The drone's top cover keeps rain off batteries and avionics, and comes off at every battery change. 60 a year.

Datum: craft's centre on the top face of the hull's flange; x left, y aft, z up, mm.
- The flange is 1.5 thick, with corners at (0, −314.6), (±128.3, −265.3), (±199.8, −99.6) and (±170.5, 207.8).
- Batteries and straps fill x ±113, y ±191, up to z = 81.
- Two satellite receivers, 44 across, reach z = 96 at (0, −258) and (−138, 100). They must see the sky through the cover.
- A separate vented panel closes the tail on a plane that rises aft at 45° from y = 204, z = −6.
- A frame glued inside the shell, from z = 2 to 6, seats it on a gasket on the flange. A glued-in hook under the flange's nose and two thumb screws at the tail hold it down.
- Propeller tips sweep circles of 355.5 radius about (±466, ±466), at z = 30.

It lives outdoors in sun and rain.

Receivers under the cover rule out metal and carbon. ASA lets their signals through and stands sunlight, and at 60 a year one vacuum-forming tool suits a shell of this size. Forming stretches the sheet to some 1.7 times its area, so a 2 mm sheet leaves the wall 1.2 mm thick on average. It is trimmed by router.

Everything has draft so that the shell leaves its mould: the side facets lean in by 12.5 to 23°, the walls of the sunken wedge on top by 15°, and the skirt by 3°. Outer edges have a 5 mm radius. A short fin runs along the back.

The skirt hangs 6 mm below the flange's top and stands about 1.4 mm outside its edge, so water drips off past the joint. The tail is cut open on the 45° plane for the vented panel. At the level of the propellers, the rear corners stay about 20 mm from the blade tips.

CAD program (FreeCAD, mm):

```python
"""Canopy. The top of the hull's flange, the brief's z = 0, lies at z = 505 here."""

import math
import FreeCAD as App
import Part
from FreeCAD import Vector

CANOPY_T = 1.2
RIM_Z, BELT_Z = 499, 512
BELT = [(0, -317), (130, -267), (202, -100), (172.5, 210)]  # line where the leaning facets meet the skirt, left half
LEANS = [14, 23, 12.5]  # nose, front and rear side facets
SKIRT_DRAFT, EDGE_R, LIP_R = 3, 5, 3
TAIL_EDGE, TAIL_Z, TAIL_LEAN = [(141, 192), (0, 232)], 656, 38
TAIL_CUT_Y, TAIL_CUT = 204, 45
CROWN_Z, CROWN_SLOPE, CROWN_ALONG, CROWN_ACROSS = 657, 5, 3000, 900
WEDGE_Y, WEDGE_Z, WEDGE_FALL, WEDGE_HALF, WEDGE_SPREAD, WEDGE_DRAFT = -146, 639, 3, 27, 10.5, 15
FIN_Y, FIN_RISE, FIN_LEAN, FIN_R = 146, 19, 28, 4
SIDES = (1, -1)
X, Y, Z = Vector(1, 0, 0), Vector(0, 1, 0), Vector(0, 0, 1)


def tan(degrees):
    return math.tan(math.radians(degrees))


def place(x, y, z, tilt=0):
    """The placement at a point, tilted about X."""
    return App.Placement(Vector(x, y, z), App.Rotation(X, tilt))


TAIL_PLANE = (Vector(0, TAIL_CUT_Y, RIM_Z), place(0, 0, 0, TAIL_CUT).multVec(Vector(0, 0, -1)))


def facet(a, b, z, lean, inset=0):
    """The plane through the level line a-b at height z that leans inward by lean, and its mirror image."""
    along = Vector(b[0] - a[0], b[1] - a[1], 0)
    along.normalize()
    normal = Vector(along.y, -along.x, tan(lean))
    normal.normalize()
    at = Vector(a[0], a[1], z) - normal * inset
    return [(Vector(side * at.x, at.y, at.z), Vector(side * normal.x, normal.y, normal.z)) for side in SIDES]


def trim(shape, plane):
    """The shape without what lies on the side of the plane that its normal points to."""
    at, normal = plane
    box = Part.makeBox(4000, 4000, 2000, Vector(-2000, -2000, 0))
    return shape.cut(box.transformed(App.Placement(at, App.Rotation(Z, normal)).toMatrix()))


def creases(part, angle):
    """The edges where two faces meet at more than that angle."""
    found = []
    for edge in part.Edges:
        if edge.Degenerated:
            continue
        middle = edge.valueAt(edge.getParameterByLength(edge.Length / 2))
        normals = [face.normalAt(*face.Surface.parameter(middle)) for face in part.ancestorsOfType(edge, Part.Face)]
        if math.degrees(normals[0].getAngle(normals[-1])) > angle:
            found.append(edge)
    return found


def canopy_body(inset, bottom):
    """The canopy as a solid, inset under its skin, down to bottom."""
    # crown
    radius, centre = CROWN_ALONG - inset, CROWN_ACROSS - CROWN_ALONG
    shoulder = centre + math.sqrt(radius**2 - 450**2)
    low = CROWN_ACROSS - 350
    right, left = Vector(0, 450, shoulder), Vector(0, -450, shoulder)
    arc = Part.Arc(right, Vector(0, 0, centre + radius), left).toShape()
    sides = Part.makePolygon([left, Vector(0, -450, low), Vector(0, 450, low), right])
    profile = Part.Face(Part.Wire([arc] + sides.Edges))
    profile.rotate(Vector(0, 0, 0), Y, -25)
    crown = profile.revolve(Vector(0, 0, 0), Y, 50)

    # fin
    sin_lean, cos_lean = math.sin(math.radians(FIN_LEAN)), math.cos(math.radians(FIN_LEAN))
    radius, centre = FIN_R - inset, -FIN_R / sin_lean
    half = (90 - inset / sin_lean) * tan(FIN_LEAN)
    left = Vector(-radius * cos_lean, centre + radius * sin_lean, 0)
    right = Vector(radius * cos_lean, centre + radius * sin_lean, 0)
    arc = Part.Arc(left, Vector(0, centre + radius, 0), right).toShape()
    sides = Part.makePolygon([right, Vector(half, -90, 0), Vector(-half, -90, 0), left])
    fin = Part.Face(Part.Wire([arc] + sides.Edges)).extrude(Vector(0, 0, 230))
    ridge = place(0, FIN_Y - WEDGE_Y, 0, FIN_RISE + WEDGE_FALL + 90) * place(0, 0, -200)
    fin = fin.transformed(ridge.toMatrix())

    # wedge
    wedge = Part.makeBox(500, 520, 80, Vector(-250, -40, -inset))
    for plane in facet((WEDGE_HALF, 0), (WEDGE_HALF + tan(WEDGE_SPREAD), 1), 0, -WEDGE_DRAFT, -inset):
        wedge = trim(wedge, plane)
    floor = [e for e in wedge.Edges if e.BoundBox.ZMax < -inset + 0.01 and e.BoundBox.YLength > 1]
    wedge = wedge.makeFillet(EDGE_R - CANOPY_T + inset, floor)
    wedge = wedge.cut(fin)

    # body
    body = crown.transformed((place(0, 0, CROWN_Z, CROWN_SLOPE) * place(0, 0, -CROWN_ACROSS)).toMatrix())
    body = trim(body, (Vector(0, 0, bottom), Vector(0, 0, -1)))
    for a, b, lean in zip(BELT, BELT[1:], LEANS):
        for plane in facet(a, b, BELT_Z, lean, inset) + facet(a, b, BELT_Z, SKIRT_DRAFT, inset):
            body = trim(body, plane)
    for plane in facet(*TAIL_EDGE, TAIL_Z, TAIL_LEAN, inset):
        body = trim(body, plane)
    body = body.makeFillet(EDGE_R - inset, [e for e in body.Edges if e.BoundBox.ZMax > bottom + 1])
    body = body.cut(wedge.transformed(place(0, WEDGE_Y, WEDGE_Z, -WEDGE_FALL).toMatrix()))
    return body.makeFillet(LIP_R - inset, [e for e in creases(body, 40) if e.BoundBox.ZMin > BELT_Z])


canopy = canopy_body(0, RIM_Z).cut(canopy_body(CANOPY_T, RIM_Z - 5))
canopy = trim(canopy, TAIL_PLANE)

result = canopy
Part.show(result)
```
